This is the inner of two handles that are squeezed together to shut a grill grate, and it belongs to the lower grid. Taking that grid's rear bar as zero, it joins 4.5 mm bars at 0, 198 and 396 mm. The other handle lies against it, with 5 mm shanks at ±25 mm from the centre line. A locking loop, 53.7 mm wide inside at its narrow end, must pass over this handle's tip and run freely along it; when parked, the loop can come as near as 625 mm. A gloved hand round both handles at 570 mm holds up the 1.4 kg grate with 30 N of food, a moment of about 15.6 N m, half of it on this handle, above hot embers. The yearly need is 50,000.

The locking loop fixes the outside: the handle must enter it easily and end before its parked place. I make a flat U of 5 mm S355 wire on a 2D bender, weld it to the three bars and plate it with the grid.

Its shanks stand at ±24 mm, so it is 53 mm wide and has about 0.4 mm a side in the loop's narrow end. The tip reaches 615.5 mm, which leaves more than 9 mm to the parked loop at its nearest. Corners of 15 mm radius lead the tip into the loop.

Each shank takes a quarter of 15.6 N m, about 3,900 N mm. That is 318 MPa in 5 mm wire, against a yield of 355 MPa. It holds the still load with only about 12% to spare, so a hard jerk can leave a slight bend. The shanks run the grid's full length, so they also support food like the rods beside them.

The part in CadQuery (millimetres):

```python
"""Short handle. X starts at the shanks' ends, 2 mm behind the centre of the grid's rear bar."""

import cadquery as cq

HANDLE_D = 5
END_CHAMFER = 0.4
PITCH = 25
SHORT_LENGTH = 615  # the parked locking loop clears its tip even at its nearest
SHORT_Y = PITCH - 1  # a little narrower than the other handle, so that it runs free in the locking loop
SHORT_R = 15  # corners that lead the short handle into the locking loop

path = (
    cq.Workplane("XY")
    .moveTo(0, SHORT_Y)
    .lineTo(SHORT_LENGTH - SHORT_R, SHORT_Y)
    .tangentArcPoint((SHORT_LENGTH, SHORT_Y - SHORT_R), relative=False)
    .lineTo(SHORT_LENGTH, -SHORT_Y + SHORT_R)
    .tangentArcPoint((SHORT_LENGTH - SHORT_R, -SHORT_Y), relative=False)
    .lineTo(0, -SHORT_Y)
)

result = (
    cq.Workplane("YZ", origin=(0, SHORT_Y, 0))
    .circle(HANDLE_D / 2)
    .sweep(path)
    .faces("<X")
    .edges()
    .chamfer(END_CHAMFER)
)
```
